Two of these shelves, 400 a year, tie the front and back panels of an arcade cabinet together, and the upper one also carries a 280 x 200 mm cash box with up to 25 kg of coins in its middle. From the shelf's centre, the front and back panels have their inner faces at 242 mm, each with a housing 6 mm deep and 18.2 mm high. The end panels' inner faces are at 338 mm, and the square corners of the four legs reach in to 317 mm lengthways and 221 mm across.

The housings settle the thickness: 18 mm plywood, with 0.2 mm left for glue. The shelf is 495.6 mm across, so it enters each housing by 5.8 mm and bears along 628 mm. At 675 mm long it stays 0.5 mm short of each end panel, and cannot hold the cabinet's joints open.

The corners are notched to pass the legs with 3 mm to spare. The notches have a 7 mm inside radius, which the router leaves anyway, and the 3 mm keeps that radius off the leg's sharp corner.

With 250 N in the middle of a 484 mm span, and only a strip 280 mm wide counted, the bending stress is about 2 MPa. No rib or middle support is needed.

The part in FreeCAD (millimetres):

```python
"""Shelf."""

import FreeCAD as App
import Part
from FreeCAD import Vector

HALF_LENGTH = 362
HALF_DEPTH = 266
LEG = 45
PANEL_T = 18
PANEL_IN = 6
WOOD_FIT = 0.2
SHELF_HOUSING = 6

END_PANEL_X, LONG_PANEL_Y = HALF_LENGTH - PANEL_IN, HALF_DEPTH - PANEL_IN  # outer faces


def make_shelf():
    x, y, nx, ny = END_PANEL_X - PANEL_T - 0.5, LONG_PANEL_Y - PANEL_T + SHELF_HOUSING - WOOD_FIT, HALF_LENGTH - LEG - 3, HALF_DEPTH - LEG - 3
    quarter = [(x, ny), (nx, ny), (nx, y)]
    points = [Vector(a * px, b * py, 0) for a, b in ((1, 1), (-1, 1), (-1, -1), (1, -1)) for px, py in quarter[:: a * b]]
    board = Part.Face(Part.makePolygon(points + points[:1])).extrude(Vector(0, 0, PANEL_T))

    # upright edges in the inner corners of the leg notches
    corners = [
        e for e in board.Edges
        if abs(abs(e.CenterOfMass.x) - nx) < 0.01 and abs(abs(e.CenterOfMass.y) - ny) < 0.01
    ]
    return board.makeFillet(7, corners)


result = make_shelf()
Part.show(result)
```
